The head of a coating machine is clamped to a round lifting post by a split sleeve. A stop is needed under that sleeve, to carry the head while it is being aligned and to catch it if the clamp should slip.
- Post: a C45 tube, 72.9 mm outside and 59 mm inside, smooth at this height, without groove or hole. The stop's height is set at assembly.
- Sleeve: 86 mm outside, 73 mm inside. Its square lower end rests on the stop.
- Load: the head's weight, 1900 N, straight down.
- Room: 80 mm below the sleeve's end, and 55 mm out from the post's axis.
- Hoses and cables hang beside the post, so nothing may stick out.
- Clean-room air; 20 a year.

With a smooth post and a height that is only known at assembly, the stop has to grip by friction. I use a plain ring with two M10 set screws. Tightened to 20 N m, each presses with 20 / (0.2 × 0.01) = 10 kN. At a friction of 0.15 the two tips alone hold 3000 N, against 1900. The post's 7 mm wall stands the screws: as they sit 90 degrees apart, the ring presses on its far side with 14 kN, and there a 60 mm length of the tube bends with at most 0.367 × 10,000 × 33 = 121,000 N mm. On 60 × 7² / 6 = 490 mm³ that is 247 MPa, and C45 yields at 305 or more.

The screws are 90 degrees apart, not opposite each other. They push the ring's far side against the post, which takes up the 0.1 mm of play in the 73 mm bore.

The outside of 100 mm gives a wall of 13.5 mm. A 12 mm long screw disappears in it, so nothing catches the hoses, and the ring stays within the 55 mm radius. It also carries the full width of the sleeve's end. At 22 mm high, it has the screws at mid-height.

I turn it from C45, whose threads stand the hard tightening better than mild steel's, and paint it outside only. Bore and threads are masked, as a coat of 0.05 mm in the bore would use up the 0.1 mm of play.

The model, in FreeCAD:

```python
"""Post collar."""

import FreeCAD as App
import Part
from FreeCAD import Vector

POST_D = 73


def rod(d, start, end):
    return Part.makeCylinder(d / 2, end - start, Vector(0, 0, start))


def radial(angle, r, z):
    """A place on a round wall, z outward."""
    turn = App.Placement(Vector(0, 0, 0), App.Rotation(Vector(0, 0, 1), angle))
    return turn * App.Placement(Vector(0, -r, z), App.Rotation(Vector(1, 0, 0), 90))


def make_post_collar():
    p = rod(100, -22, 0).cut(rod(POST_D, -23, 1))
    for angle in (0, 90):
        p = p.cut(rod(10, -20, 1).transformed(radial(angle, 50, -11).toMatrix()))
    return p


result = make_post_collar()
Part.show(result)
```
